- Joins a pool cleaner's hollow body to its suction foot and carries 60 N between them.
- Datum: floor under the foot's centre; x toward the hose, z up.
- Body: ASA, with a 3 mm wall edge on an arc of radius 1,500 in side view, crest at x 78, z 48.8. Half widths are 26, 36, 30 and 17 at x −22, 24, 80 and 147.
- Foot: plate of radius 48, top at z 18.5. On it stand centring ribs of radius 42.85, 4 high; 4 mm keys at y ±43 to ±45.6; a hook 11 wide, catching at x −40, z 31.25; and two spring tabs at x 25, y ±31.3, 10 wide, with 1.1 mm barbs catching at z 48.7. A finger must reach the tabs.
- Bumper: its end face slopes from x 175 at z 46 to x 180 at z 40; its 6 mm tongue hooks in near x 175.
- Suction pipe: up to 57 mm across here; its axis passes x 0, z 20 and climbs toward the hose at 40° to the floor. It and the foot's cowl, which is no wider, pass up through this part into the body.
- Beyond radius 50, stay above z 27.
- The body must flood and drain here.
- Sun, chlorinated water. 100,000 a year.

This piece lies in the sun and must weld to the body, so it is injection moulded in ASA, with walls of about 3 mm.

A low plinth repeats the body's outline. Tongues on it locate the wall edge from inside, and 0.3 mm ridges melt into that edge under ultrasound. Four slots in the plinth between x −44 and −11, 2.4 mm high, let water in and out.

Underneath, a socket ring of 43 mm inside radius drops to z 18.5 and bears on the foot's plate. Two 4.3 mm notches take the keys, so drag never loads the spring tabs. The tabs catch on deck edges at y ±31.6, and the hook on a lip at z 31; each has 0.25 mm of play in height. The ring stops at x 17, short of the tabs, which leaves room for a finger.

The rim stays at about z 28 or higher, and a 7 mm wide slot in the tail takes the bumper's tongue.

The part in CadQuery (millimetres):

```python
"""Hood."""

import math
import cadquery as cq

LEAN, AXIS_Z = 40, 20
COS, SIN = math.cos(math.radians(LEAN)), math.sin(math.radians(LEAN))
SIDE = cq.Plane((0, 0, AXIS_Z), (COS, 0, SIN), (0, -1, 0))  # x, y, z are s, t, w
PIPE = cq.Plane((0, 0, AXIS_Z), (-SIN, 0, COS), (COS, 0, SIN))  # x, y, z are t, w, s
WALL, DRAFT = 3, 0.7
TAPER = math.tan(math.radians(DRAFT))
SHELL_ROWS = [
    (-30, -40, 39, 32, 0.44, 14, 17),
    (-20, -42, 49, 33, 0.44, 14, 17),
    (0, -46, 62, 34.5, 0.44, 14, 16),
    (40, -58, 76, 37, 0.42, 14, 14),
    (85, -78, 85.5, 35.5, 0.34, 14, 13),
    (130, -94, 92.5, 33.3, 0.28, 14, 12),
    (180, -99, 98, 32.4, 0.255, 14, 11),
    (215, -98.5, 100.5, 32.4, 0.245, 15, 11),
    (243, -93, 101.5, 32.4, 0.24, 22, 11),
    (250, -90, 101, 32.4, 0.235, 26, 12),
    (262, -83, 92.5, 32.5, 0.22, 34, 18),
    (275, -72, 78, 32.8, 0.17, 44, 29),
    (286, -59, 62, 33.2, 0.1, 48, 40),
    (294, -48, 49, 33.5, 0.04, 46, 46),
    (299, -41, 41, 33.6, 0, 41, 41),
]
FLANK_ROUND = 18  # the flanks are hyperbolas, rounded over this height beside the pipe
BUMPER_SEAM = [(120, -91), (151, -92.5), (185, -93.5), (213, -92.5), (244, -85), (265, -70), (280, -49), (290, -24), (294.5, 0), (295.5, 25), (294, 60)]  # s, t
HOOD_CREST, HOOD_ARC = (78, 48.8), 1500  # the seam to the hood is an arc: x, z of its crest, and its radius
LEAD_IN = 0.5
HOOD_PLAN = [
    (-81, 0, -50, 0), (-76, 24, -47.5, 11), (-60, 45, -39, 19.5), (-35, 61, -22, 26.5), (-5, 71, 1, 33), (20, 73.5, 24, 37.5), (45, 68, 47, 37),
    (80, 53, 80, 31), (115, 38, 115, 24.5), (148, 23, 147, 18), (175, 13.5, 173, 10.5), (190, 8.5, 186, 5.5), (195, 0, 190, 0),
]
HOOD_RIM = [(-90, 28), (20, 28), (100, 30), (150, 35), (200, 43)]  # x, z
HOOD_FLAT = (16, 72.8)  # x and y of a small flat on each side of the rim, where a gate is cut off flush
HOOD_TAIL = 151  # s of its end wall
TAIL_CORNER = (181, 5.5, 42)  # x, y and angle of the bevels that lead the tail into the bumper
TAIL_SLOT = (174.9, 6, 7)  # x, length, width of the slot for the bumper's tongue
PLINTH_H, PLINTH_X = (2.8, 0.5), (-45, 175)  # the shell stands on a plinth: its height at nose and tail, and their x
DRAINS, DRAIN_H, DRAIN_Y = [(-44, -34), (-24, -11)], 2.4, 9  # slots in the plinth: x from, x to; their height, and the y at which they begin
DECK_EDGE = 31.6  # y of the edges on which the foot flange locks
DECK_OPENING = [(-42.5, 6), (-40.5, 12.5), (-34, 18.5), (-33, 15), (-25, 17.5), (-24, 22), (0, 27.5), (18, DECK_EDGE), (48, DECK_EDGE), (62, 26), (76, 17), (83, 5)]
DECK_TONGUES, DECK_TONGUE = [(-31, -26), (58, 100), (124, 160)], [(0, -0.5), (-0.75, 2), (-1.8, 2), (-1.9, -0.5)]  # x from, x to, and profile of the tongues that locate the shell
DECK_RIDGES, DECK_RIDGE = [(-32, -26), (-8, 164)], [(2.1, -0.3), (1.5, 0.3), (0.9, -0.3)]  # the same of the ridges that melt into the shell's rim
SOCKET_R, SOCKET_END, LIP_Z, LIP_X = (43, 44.8), 17, 31, -39.9  # the socket ends short of the locking tabs, so that a finger reaches them
PLATE_Z = (16, 18.5)
PILOT_H = 4
KEY_W, KEY_R, KEY_PLAY = 4, 45.6, 0.15  # a key on each rib lies in a notch of the hood's socket, and takes the floor's drag


def running(steps):
    """The running sum of the steps, from 0."""
    run = [0]
    for step in steps:
        run.append(run[-1] + step)
    return run


def between(rows, s):
    """The row at s, on curves that pass through the given rows and never overshoot them."""
    k = min(max(sum(r[0] <= s for r in rows) - 1, 0), len(rows) - 2)
    rate = lambda i, j: (rows[i + 1][j] - rows[i][j]) / (rows[i + 1][0] - rows[i][0])

    def slope(i, j):
        p, q = rate(max(i - 1, 0), j), rate(min(i, len(rows) - 2), j)
        return 2 * p * q / (p + q) if p * q > 0 else 0

    a, b = rows[k], rows[k + 1]
    h = b[0] - a[0]
    u = (s - a[0]) / h
    return [(1 + 2 * u) * (1 - u) ** 2 * a[j] + u * (1 - u) ** 2 * h * slope(k, j) + u * u * (3 - 2 * u) * b[j] + u * u * (u - 1) * h * slope(k + 1, j) for j in range(len(a))]


def row_at(rows, s, wall=0):
    """The row of the skin at s, or of the room that lies a wall inside it."""
    _, belly, back, half, fall, low, high = between(rows, s)
    before, after = between(rows, s - 2), between(rows, s + 2)
    below, above = (wall * math.hypot(1, (after[j] - before[j]) / 4) for j in (1, 2))
    return belly + below, back - above, half - wall, fall, low - below, high - above


def width(row, t):
    """How far the flank stands from the centre seam at the height t."""
    belly, back, half, fall, low, high = row
    into = max(0, 1 - (back - t) / high, 1 - (t - belly) / low)
    return (half - fall * (math.hypot(t, FLANK_ROUND) - FLANK_ROUND)) * math.sqrt(max(1 - into * into, 0))


def flank(s, t, wall=0):
    return width(row_at(SHELL_ROWS, s, wall), t)


def sections(rows, count):
    """Sections at even steps along the outline, on one side of the centre seam."""
    fine = [rows[0][0] + (rows[-1][0] - rows[0][0]) * k / 400 for k in range(401)]
    outline = [between(rows, s)[:3] for s in fine]
    run = running(math.hypot(b[0] - a[0], max(abs(b[1] - a[1]), abs(b[2] - a[2]))) for a, b in zip(outline, outline[1:]))
    wires = []
    for k in range(count):
        s = between(list(zip(run, fine)), run[-1] * k / (count - 1))[1]
        row = row_at(rows, s)
        heights = [row[0] + (row[1] - row[0]) * (1 - math.cos(math.pi * i / 22)) / 2 for i in range(23)]
        points = [cq.Vector(s, t, width(row, t) if 0 < i < 22 else 0) for i, t in enumerate(heights)]
        ways = [cq.Vector(0, TAPER, 1) * points[1].z, cq.Vector(0, TAPER, -1) * points[-2].z]
        skin = cq.Edge.makeSpline(points, tangents=ways, parameters=list(range(23)), scale=False)
        wires.append(cq.Wire.assembleEdges([skin, cq.Edge.makeLine(points[-1], points[0])]))
    return wires


def shifted(points, by, closed=False):
    """A line of points moved to its left."""
    n, out = len(points), []
    for k, (x, y) in enumerate(points):
        a, b = (points[k - 1], points[(k + 1) % n]) if closed else (points[max(k - 1, 0)], points[min(k + 1, n - 1)])
        legs = (cq.Vector(x - a[0], y - a[1]), cq.Vector(b[0] - x, b[1] - y))
        way = sum((v.normalized() for v in legs if v.Length), cq.Vector()).normalized()
        out.append((x - way.y * by, y + way.x * by))
    return out


def conic(start, knee, end, fullness, count):
    """Points at even steps along a conic arc, and one more step straight on."""

    def at(u):
        a, b, c = (1 - u) ** 2, 2 * fullness * u * (1 - u), u * u
        return (start * a + knee * b + end * c) * (1 / (a + b + c))

    fine = [k / 200 for k in range(201)]
    points = [at(u) for u in fine]
    run = running((b - a).Length for a, b in zip(points, points[1:]))
    table = list(zip(run, fine))
    arc = [at(between(table, run[-1] * k / count)[1]) for k in range(count + 1)]
    return arc + [end + (end - knee).normalized() * (run[-1] / count)]


def blend(foot, rim, base, height, slope, fullness, top):
    """A solid whose side rises from the closed line foot, rolls over to the closed line rim at the given height and share of the mean slope, and then runs straight up to top."""
    knots = running(math.dist(a, b) ** 0.5 for a, b in zip(rim, rim[1:] + rim[:1]))
    lines = [cq.Edge.makeSpline([cq.Vector(*p) for p in line], periodic=True, parameters=knots) for line in (foot, rim)]
    steps = [a + (b - a) * k / 3 for a, b in zip(knots, knots[1:]) for k in range(3)]
    arcs = []
    for step in steps:
        a, b = (line.positionAt(step, mode="parameter") for line in lines)
        run, way, rise = (b - a).Length, (b - a).normalized(), height(b.x, b.y) - base
        start, end, lean = a + cq.Vector(0, 0, base), b + cq.Vector(0, 0, base + rise), 3 * TAPER * rise
        knee = start + way * lean + cq.Vector(0, 0, rise - slope * rise / run * (run - lean))
        arcs.append(conic(start, knee, end, fullness, 8))
    rings = [list(ring) for ring in zip(*arcs)]
    rings.append([cq.Vector(p.x, p.y, top) for p in rings[-1]])
    wires = [cq.Wire.assembleEdges([cq.Edge.makeSpline(ring, periodic=True, parameters=steps + knots[-1:])]) for ring in rings]
    lofts = [cq.Solid.makeLoft(wires[:-1]), cq.Solid.makeLoft(wires[-2:], True)]
    sides = [face for part in lofts for face in part.Faces() if face.geomType() != "PLANE"]
    ends = [cq.Face.makeFromWires(wires[0]), cq.Face.makeFromWires(wires[-1])]
    return cq.Workplane(obj=cq.Solid.makeSolid(cq.Shell.makeShell(sides + ends)).fix())


def ridge(line, profile):
    """A ridge along a line of points. Its profile is given as distances to the left of the line and above it."""
    plan = [(p.x, p.y) for p in line]
    edges = [[cq.Vector(x, y, p.z + up) for (x, y), p in zip(shifted(plan, left), line)] for left, up in profile]
    return cq.Workplane(obj=cq.Solid.makeLoft([cq.Wire.makePolygon(list(corners), close=True) for corners in zip(*edges)]))


def block(x, y, z):
    """A box between the given limits."""
    return cq.Workplane("XY", origin=(x[0], y[0], z[0])).box(x[1] - x[0], y[1] - y[0], z[1] - z[0], centered=False)


def beyond(plane, by=0):
    """All that lies in front of a plane, or of one moved along its normal."""
    return cq.Workplane(plane).workplane(offset=by).rect(600, 600).extrude(300)


def sleeve(inner, outer, tip, root, taper=TAPER):
    """A ring that has these radii at its tip and thickens with its draft toward its root. The lead-in is in its bore."""
    more = taper * (root - tip)
    points = [(inner, tip + LEAD_IN), (inner + LEAD_IN, tip), (outer, tip), (outer + more, root), (inner - more, root)]
    return cq.Workplane("XZ").polyline(points).close().revolve(360, (0, 0), (0, 1))


def deck_z(x, y=0):
    """Height of the seam between hood and shell."""
    return HOOD_CREST[1] - HOOD_ARC + math.sqrt((HOOD_ARC + TAPER * abs(y)) ** 2 - (x - HOOD_CREST[0]) ** 2)


def under_deck(drop=0):
    """All that lies under the seam between hood and shell."""
    x, z = HOOD_CREST[0], HOOD_CREST[1] - drop - HOOD_ARC
    r = HOOD_ARC
    outline = [(0, r), (-150, r + 150 * TAPER), (-150, r - 250), (150, r - 250), (150, r + 150 * TAPER)]
    return (
        cq.Workplane("YZ", origin=(x, 0, z))
        .polyline(outline)
        .close()
        .revolve(30, (0, 0), (1, 0))
        .rotate((x, 0, z), (x, 1, z), -15)
    )


def under_rim(lift=0):
    """All that lies under the rim of the hood."""
    line = [(x, z + lift) for x, z in HOOD_RIM]
    return (
        cq.Workplane("XZ")
        .spline(line)
        .lineTo(260, line[-1][1])
        .lineTo(260, -40)
        .lineTo(-150, -40)
        .lineTo(-150, line[0][1])
        .close()
        .extrude(150, both=True)
    )


def behind_seam():
    """All that lies on the bumper's side of its seam, on one side of the body."""
    wires = []
    for w in (0, 48):
        line = [cq.Vector(s, t, w) for s, t in shifted(BUMPER_SEAM, w * TAPER)]
        corners = [line[-1], cq.Vector(380, line[-1].y, w), cq.Vector(380, -130, w), cq.Vector(line[0].x, -130, w), line[0]]
        legs = [cq.Edge.makeLine(a, b) for a, b in zip(corners, corners[1:])]
        wires.append(cq.Wire.assembleEdges([cq.Edge.makeSpline(line), *legs]))
    return cq.Workplane(obj=cq.Solid.makeLoft(wires, True))


def shell_form():
    """One side of the body as a solid, as far as it meets the hood."""
    return cq.Workplane(obj=cq.Solid.makeLoft(sections(SHELL_ROWS, 46))).cut(behind_seam())


def dome_z(x, y):
    """Height at which the hood's dome meets the plinth."""
    (x0, x1), (nose, tail) = PLINTH_X, PLINTH_H
    return deck_z(x, y) - nose + (nose - tail) * (x - x0) / (x1 - x0)


def rim_line(x0, x1, side):
    """The inside edge of the shell's rim on the deck, with the wall on its left."""
    count, line = max(round((x1 - x0) / 6), 3), []
    for x in (x0 + (x1 - x0) * k / count for k in range(count + 1)):
        at = SIDE.toLocalCoords(cq.Vector(x, 0, deck_z(x, DECK_EDGE)))
        y = flank(at.x, at.y, WALL)
        line.append(cq.Vector(x, side * y, deck_z(x, y)))
    return line[::side]


def plinth():
    """The step on the hood that has the shell's outline, before the deck is cut."""
    shell = cq.Workplane(obj=shell_form().val().moved(cq.Location(SIDE))).cut(under_deck())
    sole = max(shell.faces("%CONE").vals(), key=lambda f: f.Area())
    step = cq.Solid.extrudeLinear(sole.translate(cq.Vector(0, 0, -PLINTH_H[0] - 0.6)), cq.Vector(0, 0, 20))
    return cq.Workplane(obj=step).mirror("XZ", union=True)


def hood_form(wall=0):
    """The hood as a solid, or the room that lies a wall inside it."""
    plan = HOOD_PLAN + [(x, -y, u, -v) for x, y, u, v in HOOD_PLAN[-2:0:-1]]
    foot, rim = shifted([p[:2] for p in plan], -wall, True), shifted([p[2:] for p in plan], -wall * 0.6, True)
    form = blend(foot, rim, HOOD_RIM[0][1] - 2 - wall / 2, lambda x, y: dome_z(x, y) - wall * 0.8, 0.3, 0.8, 60)
    if not wall:
        form = form.union(plinth())
    form = form.intersect(under_deck(wall)).cut(beyond(PIPE, HOOD_TAIL - wall))
    x, y, angle = TAIL_CORNER
    for side in (1, -1):
        c, s = math.cos(math.radians(angle)), side * math.sin(math.radians(angle))
        bevel = cq.Plane((x, side * y, HOOD_RIM[-1][1]), (-s, c, 0), (c, s, 3 * TAPER))
        form = form.cut(beyond(bevel, -wall))
    return form


def lip_window():
    """The shaft through the deck that ends on the lip for the foot flange's hook."""
    x0, x1, top, thick = -SOCKET_R[0] - 0.2, LIP_X + 1, 50, 13.5
    less = 2 * TAPER * (top - LIP_Z)
    return (
        cq.Workplane("XY", origin=((x0 + x1) / 2, 0, top))
        .rect(x1 - x0, thick)
        .workplane(offset=LIP_Z - top)
        .rect(x1 - x0 - 2 * less, thick - 2 * less)
        .loft(ruled=True)
    )


def make_hood():
    # the foot flange bears on the socket's lower edge
    socket = (
        sleeve(*SOCKET_R, PLATE_Z[1], 50, 1.5 * TAPER)
        .cut(beyond(cq.Plane((SOCKET_END, 0, PLATE_Z[1]), (0, 1, 0), (1, 0, -TAPER))))
        .union(block((-SOCKET_R[0] - 0.5, LIP_X), (-6, 6), (LIP_Z - WALL, LIP_Z)))
    )
    # the notches for the flange's keys
    half = [(KEY_W / 2 + KEY_PLAY + LEAD_IN, 0), (KEY_W / 2 + KEY_PLAY, LEAD_IN), (KEY_W / 2 + KEY_PLAY - 0.05, PILOT_H + 0.5)]
    notches = (
        cq.Workplane("XZ", origin=(0, 0, PLATE_Z[1]))
        .polyline(half + [(-x, z) for x, z in half[::-1]])
        .close()
        .extrude(KEY_R + 1, both=True)
    )
    socket = socket.cut(notches)

    room = hood_form(WALL).cut(socket)
    opening = (
        cq.Workplane("XY", origin=(0, 0, LIP_Z + 4))
        .polyline([(x, -y) for x, y in DECK_OPENING] + DECK_OPENING[::-1])
        .close()
        .extrude(20)
    )
    slot = cq.Workplane("XY", origin=(TAIL_SLOT[0], 0, 30)).box(*TAIL_SLOT[1:], 25, centered=(True, True, False))
    hood = (
        hood_form()
        .cut(under_rim())
        .intersect(cq.Workplane("XY").box(400, 2 * HOOD_FLAT[1], 60, centered=(True, True, False)))
        .cut(room)
        .union(socket.intersect(under_rim(1)))
        .cut(opening)
        .cut(lip_window())
        .cut(slot)
    )
    for side in (1, -1):
        for x in DRAINS:
            hood = hood.cut(block(x, sorted((side * DRAIN_Y, side * 40)), (deck_z(sum(x) / 2) - DRAIN_H, 55)))
        for x in DECK_TONGUES:
            hood = hood.union(ridge(rim_line(*x, side), DECK_TONGUE))
        for x in DECK_RIDGES:
            hood = hood.union(ridge(rim_line(*x, side), DECK_RIDGE))
    return hood


result = make_hood()
```
